This is the roof of an electrical cabinet, 470 mm wide and 965 mm deep outside. All positions are from the left and the front.

The walls end 446 mm from the left; a door closes the right side, and the roof must cover it too. The door's upper hinge pin, a headed grooved pin 8 mm thick, is pressed into the roof 11 mm from the right and from the front. The door's weight rests on the cabinet's floor, so the upper pin only takes about 100 N sideways.

A sheet duct stands on the roof from 5 to 175 and from 20 to 655 mm. Two cable bundles, 46 and 36 mm thick, rise into it at 55 and 115, both 580 mm back. Four hoods, each 44 mm wide, keep chips off the air outlets. Their middles are at 200, 265, 330 and 395, and they reach from 535 to 945 mm. A fan blows in 180 m³/h. Build rate: 20 a year.

A flat plate of DC01, 470 x 965 and 3 thick, covers walls and door alike. At 3 it is stiff enough to carry duct and hoods, and it gives the hinge pin a bearing of 8 x 3 = 24 mm²: 100 N press on it with only 4 N/mm². That hole is only drilled, because the ridges beside the pin's grooves bite in it; no other opening needs machining.

Under each hood is a slot of 8 x 370. The slot is narrow and lies in the hood's middle, so chips that bounce in at the open ends seldom find it. Together the four have 118 cm². The hoods' open ends have only about 45, so part of the 180 m³/h leaves through the cable duct.

The cables pass through an opening of 134 x 204 with corners of 20. It takes both bundles side by side, and leaves a rim 16 wide to the duct's sides for a rubber edge strip. The edges of the plate, its slots and its cable opening are broken by 0.3, so that the powder coat covers them.

The model, in CadQuery:

```python
"""Cabinet roof. x counts from its left edge, y from the middle of its depth toward the back, z from its underside."""

import cadquery as cq

STOUT = 3
EDGE_BREAK = 0.3  # every edge but the pivot hole's is broken so before coating
CABINET_X = (1750, 2220)
CABINET_Y = (-520, 445)
PIVOT_IN = 11
PIVOT_D = 8
LOUVRE_X = (1950, 2015, 2080, 2145)
LOUVRE_Y = (15, 425)
DUCT_X = (1755, 1925)
DUCT_Y = (-500, 135)


def mid(span):
    return (span[0] + span[1]) / 2


def size(span):
    return span[1] - span[0]


def rounded(wide, high, radius, thick, at):
    return cq.Workplane("XY").pushPoints(at).rect(wide, high).extrude(thick).edges("|Z").fillet(radius)


CABINET_W = size(CABINET_X)
CABINET_D = size(CABINET_Y)
ROOF_WAY = (size(DUCT_X) - 36, 204, 20)
ROOF_WAY_AT = (mid(DUCT_X) - CABINET_X[0], DUCT_Y[1] - 125 - mid(CABINET_Y))
PIVOT = (CABINET_W - PIVOT_IN, PIVOT_IN - CABINET_D / 2)

louvres = rounded(
    8, size(LOUVRE_Y) - 40, 3, STOUT, [(x - CABINET_X[0], mid(LOUVRE_Y) - mid(CABINET_Y)) for x in LOUVRE_X]
)
roof_way = rounded(*ROOF_WAY, STOUT, [ROOF_WAY_AT])  # into the duct

# The round pivot hole is cut last and keeps its sharp edges.
result = (
    cq.Workplane("XY")
    .box(CABINET_W, CABINET_D, STOUT, centered=(False, True, False))
    .cut(louvres)
    .cut(roof_way)
    .faces("<Z or >Z")
    .edges()
    .chamfer(EDGE_BREAK)
    .moveTo(*PIVOT)
    .circle(PIVOT_D / 2)
    .cutThruAll()
)
```
